The scrubbing brushes on the right side of a pool robot carry soft finned rings. This ring works in the middle of a brush: three of them, end to end, fill 72 mm of the tube between two rings with straight fins.

The tube's axis is the datum. The tube is 38 mm across, with two keys opposite each other, 1.4 mm wide and 0.6 mm high, along its whole length. The pool floor lies 37 mm from the axis.

Seen from the brush's outer end, it turns clockwise when the robot drives forward, at up to 110 rpm. The ring must move dirt toward the inner end. The fins of neighbouring rings should follow on from each other, so each ring needs to fit at several angles. No glue: worn rings are replaced.

A jammed brush can see 3 N m, shared by five rings. Chlorine, sun, rough plaster and tile. 180,000 a year.

Fins that scrub tile and still give way at an edge call for a soft material, so the ring is moulded in thermoplastic elastomer. It is 24 mm long, a third of the space.

Its bore runs from 37.3 to 37.8 mm, under the tube's 38 mm, so it grips by stretch and can be pulled off again. Torque goes through the keys. A jam puts 0.6 N m on one ring, about 15 N on each key; whether the soft groove holds that needs a test.

Twelve fins are moulded to reach 37.5 mm at their inner end, 0.5 mm past the floor; draft and twist leave the rest of each tip up to 0.35 mm short of that. Stretched over the tube, the ring carries them about 0.3 mm further out at the inner end and 0.1 mm at the outer, so they press 0.3 to 0.8 mm into the floor and scrub along their whole length. Moulded to just 37 mm, each fin would touch the floor only with its inner third, and the rest would stay up to 0.2 mm off it. The designer of the straight rings and of the left side's is asked for the same 0.5 mm, so that every brush scrubs from end to end. The fins taper from 2.6 to 1.5 mm at the inner end and from 2.1 to 1 mm at the outer, which spreads the bend along the fin instead of leaving it at the root. Each winds 12° along the ring with its outer end leading, which pushes dirt inward.

There are 24 grooves, one every 15°. Turning each ring one groove further than the last carries the fins on almost without a step. A pad under each fin lets a plain core and cavity release the slanted shape.

The part in build123d (millimetres):

```python
"""Right fins."""

import math
from functools import cache
from build123d import *

Z = Vector(0, 0, 1)
DRAFT = 0.6
PULLEY_R = 37
BRUSH_R = PULLEY_R
FIN_R = BRUSH_R + 0.5  # moulded past the floor, so that the fins scrub along their whole length
BRUSH_L = 120
FIN_ROWS, FIN_TWIST, FIN_STARTS = 12, 12, (0, 0, 15, 30, 45)  # the degrees at which each ring's fins start, from the brush's inner end outward
RING_L = BRUSH_L / len(FIN_STARTS)
SKIN_D = 43
TUBE_D = 38
KEY_PITCH = 15


def tan(degrees):
    return math.tan(math.radians(degrees))


def level(z):
    """A plane at a height: sketches in x, y."""
    return Plane.XY.offset(z)


def rect(w, h, u=0, v=0):
    return [(u - w / 2, v - h / 2), (u + w / 2, v - h / 2), (u + w / 2, v + h / 2), (u - w / 2, v + h / 2)]


def inset(points, by, closed=True):
    """The corners of an anticlockwise outline, moved inward; by is one distance, or one for each corner."""
    p, out = [Vector(*q) for q in points], []
    for i, q in enumerate(p):
        ways = [(b - a).normalized() for a, b, there in ((p[i - 1], q, closed or i > 0), (q, p[(i + 1) % len(p)], closed or i < len(p) - 1)) if there]
        a, b = Z.cross(ways[0]), Z.cross(ways[-1])
        q = q + (a + b) * ((by[i] if isinstance(by, list) else by) / (1 + a.dot(b)))
        out.append((q.X, q.Y))
    return out


def outline(points, r=0):
    """A closed wire through corners, rounded by r: one radius, or one for each corner."""
    p, ends, edges = [Vector(*q) for q in points], [], []
    for i, q in enumerate(p):
        radius = r[i] if isinstance(r, list) else r
        a, b = (p[i - 1] - q).normalized(), (p[(i + 1) % len(p)] - q).normalized()
        half = math.acos(max(-1, min(1, a.dot(b)))) / 2
        ends.append([q + a * (radius / math.tan(half)), q + (a + b).normalized() * (radius / math.sin(half) - radius), q + b * (radius / math.tan(half))] if radius else [q])
    for this, after in zip(ends, ends[1:] + ends[:1]):
        edges += [Edge.make_three_point_arc(*this)] if len(this) > 1 else []
        edges.append(Edge.make_line(this[-1], after[0]))
    return Wire(edges)


def slab(plane, points, length, draft=0, r=0):
    """An anticlockwise outline drawn out from a plane, along its normal or against it; it narrows by the draft."""
    if not draft:
        return Solid.extrude(Face(plane * outline(points, r)), plane.z_dir * length)
    by = abs(length) * tan(draft)
    far = [v and max(v - by, 0.3) for v in r] if isinstance(r, list) else r and max(r - by, 0.3)
    return Solid.make_loft([plane * outline(points, r), plane.offset(length) * outline(inset(points, by), far)], ruled=True)


def peg(at, way, d, length, draft=0):
    """A round pin or hole from a point along a direction; it narrows by the draft."""
    plane = Plane(at, z_dir=way)
    return Solid.make_cone(d / 2, d / 2 - length * tan(draft), length, plane) if draft else Solid.make_cylinder(d / 2, length, plane)


def ring(z, outer, bore, length, draft=DRAFT, at=(0, 0)):
    """An upright tube that rises from a height, or hangs from it; it thins by the draft on both faces."""
    way = Z if length > 0 else -Z
    return peg((*at, z), way, outer, abs(length), draft) - peg((*at, z), way, bore, abs(length), -draft)


def spun(shape, angles):
    return [shape.rotate(Axis.Z, a) for a in angles]


def fin_ring(hand):
    """One length of a brush's soft skin, about the tube's axis; its inner end is at z = 0. Its fins are straight, or wound to one hand so that they sweep dirt toward that end."""
    r, top, twist = SKIN_D / 2, RING_L - 1.4, hand * FIN_TWIST
    at = lambda z, a, *points: [Vector(u, v, z).rotate(Axis.Z, a) for u, v in points]
    between = lambda *ends: Solid.make_loft([Wire.make_polygon(e) for e in ends], ruled=True)
    parts = [between(*(at(z, a, (r - 1, less - 1.3), (FIN_R - less, less - 0.75), (FIN_R - less, 0.75 - less), (r - 1, 1.3 - less)) for z, a, less in ((0, 0, 0), (top, twist, 0.25))))]
    if hand:  # a pad under each fin, which leans the other way for the mould's core
        parts.append(between(at(0, 0, (r - 1, 0), (r + 0.5, 0)) + at(0, twist, (r + 0.5, 1.6 * hand), (r - 1, 1.6 * hand)), at(top, twist, (r - 1, 0), (r + 1, 0), (r + 1, 1.2 * hand), (r - 1, 1.2 * hand))))
    with BuildPart() as brush:
        add(ring(0, SKIN_D, TUBE_D - 0.7, RING_L))
        for part in parts:
            add(spun(part, range(0, 360, 360 // FIN_ROWS)))
        add(spun(slab(level(0), rect(2, 1.6, TUBE_D / 2 - 0.3, 0), RING_L, -DRAFT), range(0, 360, KEY_PITCH)), mode=Mode.SUBTRACT)  # grooves for the tube's keys
    return brush.part


@cache
def make_right_fins():
    return fin_ring(-1)


result = make_right_fins()
```
